- Job: the foot and ballast of a counter sign stand; its free end slides under stacked goods.
- Datum: pole axis, at the counter.
- A round socket, 33 mm across, stands on the plate on this axis. Its underside has a conical hollow 4.45 mm deep, 21.8 mm across at the mouth and 12.9 at the roof, where an M6 thread begins.
- One M6 × 12 button-head screw, head 10.5 mm across and 3.3 high, enters from below. Nothing may touch the counter but the plate.
- The rest of the stand weighs 141 g. With a 1 N card it is 243 g, centred on the axis 573 mm up. The stand must come back from a 15° tilt.
- Whole stand without card: at most 600 g.
- Footprint at most 250 × 180 mm; at most 2 mm thick under the goods, with 140 mm clear beyond the socket.
- Indoors, wiped with cleaner. 50,000 a year.

The plate has to be heavy yet thin, so I use mild steel DC01, 1.5 mm thick, stamped from strip, deburred and powder coated. An outline of 210 × 160 mm with one round end has 30,840 mm² and weighs 363 g.

With the card, the centre of mass is then about 230 mm up and 80 mm from the nearest edge: arctan(80/230) = 19°, above the 15° asked. A 2 mm sheet would weigh 484 g and take the stand past 600 g.

The axis lies 35 mm from the round end. That leaves 175 mm on the goods' side, or 158 mm beyond the socket.

The screw head is deeper than the sheet, so the plate rises around it in a 4 mm dimple with 45° walls. The head ends 0.7 mm above the counter. The dimple's roof is 12 mm across and stays 0.45 mm below the socket's hollow, so the socket seats on the flat sheet. The hole is 6.6 mm for the M6 screw.

CAD program (CadQuery, mm):

```python
"""Base plate."""

import cadquery as cq

PLATE_L, PLATE_W, PLATE_T, PLATE_R = 210, 160, 1.5, 6
POLE_FROM_END = 35
DIMPLE_D, DIMPLE_H = 12, 4  # keeps the screw's head off the counter
SCREW_HOLE = 6.6  # for an M6 screw
PLATE_END = PLATE_L - POLE_FROM_END

centre = PLATE_W / 2 - POLE_FROM_END
plate = (
    cq.Workplane("XY")
    .moveTo(centre, -PLATE_W / 2)
    .lineTo(PLATE_END, -PLATE_W / 2)
    .lineTo(PLATE_END, PLATE_W / 2)
    .lineTo(centre, PLATE_W / 2)
    .threePointArc((-POLE_FROM_END, 0), (centre, -PLATE_W / 2))
    .close()
    .extrude(PLATE_T)
    .edges("|Z and >X")
    .fillet(PLATE_R)
)

dimple = cq.Workplane(obj=cq.Solid.makeCone(DIMPLE_D / 2 + DIMPLE_H, DIMPLE_D / 2, DIMPLE_H))
plate = plate.union(dimple.translate((0, 0, PLATE_T))).cut(dimple)
plate = plate.faces(">Z").workplane(origin=(0, 0, 0)).hole(SCREW_HOLE)

result = plate
```
